- Drives a positioning table from a greased 3/8-16 Acme screw, right hand, 140 rpm. There must be no play up to 75 N either way, and wear must take itself up. A crash brings 380 N.
- Datum: screw axis and the bracket's face.
- Bracket: 13 mm H7 bore, 18 mm deep, and M2.5 threads at x = ±10.5 in the face.
- The screws press through a 1 mm steel plate with a 14.3 mm bore, which is slipped on from the front.
- A stocked garter spring is available: coil 1.8 mm, free bore 9 mm, 6 N tension at a bore of 12.4 mm.
- Room in front of the face: 28.5 mm wide, 9 mm above and below the axis for the first 14 mm; beyond that, 12 mm radius above.
- 200 a year, and no mould.

Zero play with self-adjustment calls for a thread that closes on the screw. Acetal slides well on steel and bends enough for this. The nut is turned, then slotted crosswise into four fingers 14 mm long.

The spring lies in a groove with a 12.4 mm floor and presses with 2π × 6 = 38 N. After bending the fingers about 26 N should remain, to be tested. On 14.5° flanks that holds 26 / tan 14.5° = 100 N. The thread is cut with 0.3 mm of room over the screw's crests and root, so the fingers can follow wear.

Behind the slots about 2.5 full turns stay solid. A 380 N crash shears them at 5 MPa.

A 12.96 mm spigot, 11 mm long, centres the nut. The 4 mm flange has flats 16.4 mm apart to fit the height. The 14 mm collar round the spring groove passes through the steel plate.

CAD program (build123d, mm):

```python
"""Fixed nut. The flange bears on z = 0. One thread runs through flange and fingers; the flange's turns take any overload."""

import math
from build123d import *

CLEAR = {2.5: 2.9, 3: 3.4, 4: 4.5, 6: 6.6}
EDGE = 0.5  # chamfer on edges and lead-in of seats
AXIS_H = 18  # height of the screw's axis above the stage's mounting face
SCREW_D, LEAD, ACME_ANGLE = 25.4 * 3 / 8, 25.4 / 16, 29
BRACKET_W = 27
BRACKET_LOW_H = 9.8
BRACKET_BORE = 13
NUT_D, NUT_BORE, SPIGOT_L, SPIGOT_BORE, SPIGOT_PLAY = 12.4, 8.3, 11, 10.2, 0.04
FINGER_ROOM = 0.3  # over the screw's crests, and as much over its root: the fingers stay on the flanks of any class 2G screw, and follow wear
NUT_FLANGE_T = 4
NUT_PLATE_T = 1
NUT_SCREW_X = 10.5
FINGER_L, FINGER_GAP, COLLAR_D, COLLAR_T = 14, 3, 14, 5
SPRING_GROOVE_W = 2
SPIGOT_D, NUT_ROOT_D, NUT_FLANGE_FLATS = BRACKET_BORE - SPIGOT_PLAY, SCREW_D + 2 * FINGER_ROOM, 2 * (AXIS_H - BRACKET_LOW_H)
NUT_L = NUT_FLANGE_T + NUT_PLATE_T + FINGER_L
UP = (Align.CENTER, Align.CENTER, Align.MIN)
DOWN = (Align.CENTER, Align.CENTER, Align.MAX)
SIDES = (-1, 1)
NUT_HOLES = [(s * NUT_SCREW_X, 0) for s in SIDES]


def acme_width(d):
    """Width of the basic Acme screw's groove at a diameter."""
    return LEAD / 2 + (d - SCREW_D + LEAD / 2) * math.tan(math.radians(ACME_ANGLE / 2))


def sink(d, depth):
    """A flat-bottomed hole down from each current location."""
    Cylinder(d / 2, depth, align=DOWN, mode=Mode.SUBTRACT)


def countersink(d):
    """A 90 degree mouth at each current location."""
    Cone(d / 4, d / 2, d / 4, align=DOWN, mode=Mode.SUBTRACT)


def facing(origin, normal):
    """A location on a face, with z pointing out of it."""
    return Plane(origin, z_dir=normal).location


def helical_turn(inner_d, inner_w, outer_d, outer_w, lead):
    """One right-hand turn of a groove."""
    with BuildPart() as turn:
        with BuildLine() as path:
            Helix(lead, lead, (inner_d + outer_d) / 4)
        with BuildSketch(Plane.XZ) as section:
            Polygon((inner_d / 2, -inner_w / 2), (outer_d / 2, -outer_w / 2), (outer_d / 2, outer_w / 2), (inner_d / 2, inner_w / 2), align=None)
        sweep(section.sketch, path.line, is_frenet=True)
    return turn.part


def cut_turns(turn, starts):
    """Subtracts a groove turn by turn: first the even turns, then the odd ones."""
    for some in (starts[0::2], starts[1::2]):
        with Locations(*[(0, 0, z) for z in some]):
            add(turn, mode=Mode.SUBTRACT)


def turn_starts(phase, low, high):
    """Starts of the turns that run an Acme groove right through from low to high."""
    first, last = math.floor((low - phase) / LEAD - 0.4), math.ceil((high - phase) / LEAD + 0.4)
    return [phase + k * LEAD for k in range(first, last)]


def nut_groove():
    inner = NUT_BORE - 0.2
    return helical_turn(inner, LEAD - acme_width(inner), NUT_ROOT_D, LEAD - acme_width(NUT_ROOT_D), LEAD)


def nut_flange():
    with BuildSketch() as flange:
        Circle(BRACKET_W / 2)
        Rectangle(2 * BRACKET_W, NUT_FLANGE_FLATS, mode=Mode.INTERSECT)
        with Locations(*NUT_HOLES):
            Circle(CLEAR[2.5] / 2, mode=Mode.SUBTRACT)
    return flange.sketch


def ring(outer, bore, length):
    with BuildPart() as tube:
        Cylinder(outer / 2, length, align=UP)
        Hole(bore / 2)
    return tube.part


# The fingers as cut, before the spring bends their tips in by 0.12
groove, flange, spring_groove = nut_groove(), nut_flange(), ring(COLLAR_D, NUT_D, SPRING_GROOVE_W)
with BuildPart() as nut:
    Cylinder(SPIGOT_D / 2, SPIGOT_L, align=DOWN)
    Cylinder(NUT_D / 2, NUT_L, align=UP)
    with Locations((0, 0, NUT_L)):
        Cylinder(COLLAR_D / 2, COLLAR_T, align=DOWN)
    rims = nut.edges().filter_by(GeomType.CIRCLE).sort_by(Axis.Z)
    chamfer([rims[0], rims[-1]], EDGE)
    extrude(flange, amount=NUT_FLANGE_T)
    with Locations((0, 0, NUT_L - (COLLAR_T + SPRING_GROOVE_W) / 2)):
        add(spring_groove, mode=Mode.SUBTRACT)
    Hole(NUT_BORE / 2)
    sink(SPIGOT_BORE, SPIGOT_L)
    with Locations(facing((0, 0, 0), (0, 0, -1)), facing((0, 0, NUT_L), (0, 0, 1))):
        countersink(SPIGOT_BORE)
    cut_turns(groove, turn_starts(0, 0, NUT_L))
    with Locations((0, 0, NUT_L)), PolarLocations(0, 2, angular_range=180):
        Box(BRACKET_W, FINGER_GAP, FINGER_L, align=DOWN, mode=Mode.SUBTRACT)

result = nut.part
```
